Design the front end of a servo motor: it joins the motor to the machine and holds the shaft's locating bearing. Datum z = 0 is the machine's face; the motor lies toward +z.

The machine has a 130 H7 bore, 12 deep, and four M12 threads on a 215 mm circle at 45°. There is oil behind that bore, which must stay out of the motor and must not leak outside.

The shaft is 38 mm where it passes through, for a 38 × 55 × 8 lip seal. Bearing 6208 (40 × 80 × 18) starts at z = 3 and enters from the rear.

The motor housing behind is 190 mm square, less a notch of 42 mm radius about each corner, which leaves room for the M12 screws' heads. It has a 165 mm front bore and four M8 threads at (±83, ±36).

Peak torque is 80 N m. A pinion can load the bearing with 3.6 kN radially. 900 a year.

Three diameters must be true to each other here: machine pilot, bearing seat and housing pilot. All are turned on a slice of square 6061-T6 bar, so only the holes need drilling and the four corners milling to a 12 mm radius.

The plate is 190 mm square and 24 thick, enough to hold the whole bearing between z = 3 and 21. A ledge 4 mm wide stops the outer ring toward the machine, and retaining compound in the seat holds it the other way. The front spigot measures 129.98 mm and is 10 long. It carries an O-ring groove outside and the lip seal inside, so both oil paths close in one short length. A rear spigot, 164.85 mm and 4 long, centres the housing.

Four 13.5 mm holes take the M12 screws. The M8 screws to the housing enter from the front, and their countersunk heads leave the machine's face clear.

The model, in FreeCAD:

```python
"""Large motor flange."""

import FreeCAD as App
import Part
from FreeCAD import Vector
from math import cos, radians, sin

LEAD_IN = 0.6
CLEARANCE = {8: 9, 12: 13.5}
SUNK_HEAD = 2.24


def polar(r, angle, u=0, v=0):
    return u + r * cos(radians(angle)), v + r * sin(radians(angle))


def sliding(d):
    """The diameter of a pilot for a bore of d."""
    return round(d - 0.012 * d ** 0.5, 2)


def located(d):
    """The diameter of an h6 pilot that centres a gear, a bearing or a resolver in an H7 bore of d."""
    return round(d - 0.01 - 0.0012 * d ** 0.5, 2)


def circle_of(count, d, first=0):
    return [polar(d / 2, first + 360 * k / count) for k in range(count)]


def stepped(*steps):
    """Profile corners from steps of (diameter, from, to)."""
    return [(d / 2, z) for d, *ends in steps for z in ends]


# A servo motor; z = 0 is its mounting face and the body lies toward +z.
width = 190
flange = 24
spigot = 130
spigot_length = 10
circle = 215
screw = 12
tie = 8
tie_at = (83, 36)
stator = 165
seal = (38, 55, 8)
bearing_outside = 80
FRONT_BEARING_Z = 3
GROOVE_W = 4
GROOVE_DEPTH = 2.4


def eased(profile):
    """The profile with a lead-in chamfer on each square outside corner. It runs up its outside and down its inside."""
    corners = []
    for before, corner, after in zip([profile[-1], *profile], profile, [*profile[1:], profile[0]]):
        here = Vector(*corner, 0)
        a, b = here - Vector(*before, 0), Vector(*after, 0) - here
        if abs(a.dot(b)) < 1e-6 and a.cross(b).z > 0 and min(a.Length, b.Length) > 2.4 * LEAD_IN:
            for way in (a * -1, b):
                point = here + way * (LEAD_IN / way.Length)
                corners.append((point.x, point.y))
        else:
            corners.append(corner)
    return corners


def turned(profile):
    points = [Vector(r, 0, z) for r, z in eased(profile)]
    face = Part.Face(Part.makePolygon(points + points[:1]))
    return face.revolve(Vector(0, 0, 0), Vector(0, 0, 1), 360)


def motor_flange_profile():
    front, rear, corner = -spigot_length, flange + 4, width * 1.42
    groove = front + 2.5
    return stepped((located(spigot), front, groove), (spigot - 2 * GROOVE_DEPTH, groove, groove + GROOVE_W), (located(spigot), groove + GROOVE_W, 0), (corner, 0, flange),
                   (sliding(stator), flange, rear), (bearing_outside, rear, FRONT_BEARING_Z), (bearing_outside - 8, FRONT_BEARING_Z, FRONT_BEARING_Z - 1),
                   (seal[1] - 4, FRONT_BEARING_Z - 1, front + seal[2]), (seal[1], front + seal[2], front))


def motor_flange_holes():
    holes = [Part.makeCylinder(CLEARANCE[screw] / 2, flange + 2, Vector(x, y, -1)) for x, y in circle_of(4, circle, 45)]
    u, v = tie_at
    mouth, sink = CLEARANCE[tie] / 2, round(SUNK_HEAD * tie, 2) / 2
    for x, y in [(u, v), (u, -v), (-u, -v), (-u, v)]:
        holes.append(Part.makeCylinder(mouth, flange + 2, Vector(x, y, -1)))
        holes.append(Part.makeCone(sink, mouth, sink - mouth, Vector(x, y, 0)))
    return holes


square = Part.makeBox(width, width, 2 * width, Vector(-width / 2, -width / 2, -width))
upright = [e for e in square.Edges if e.BoundBox.ZLength > width]
square = square.makeFillet(screw, upright)

result = turned(motor_flange_profile()).common(square).cut(motor_flange_holes()).removeSplitter()
Part.show(result)
```
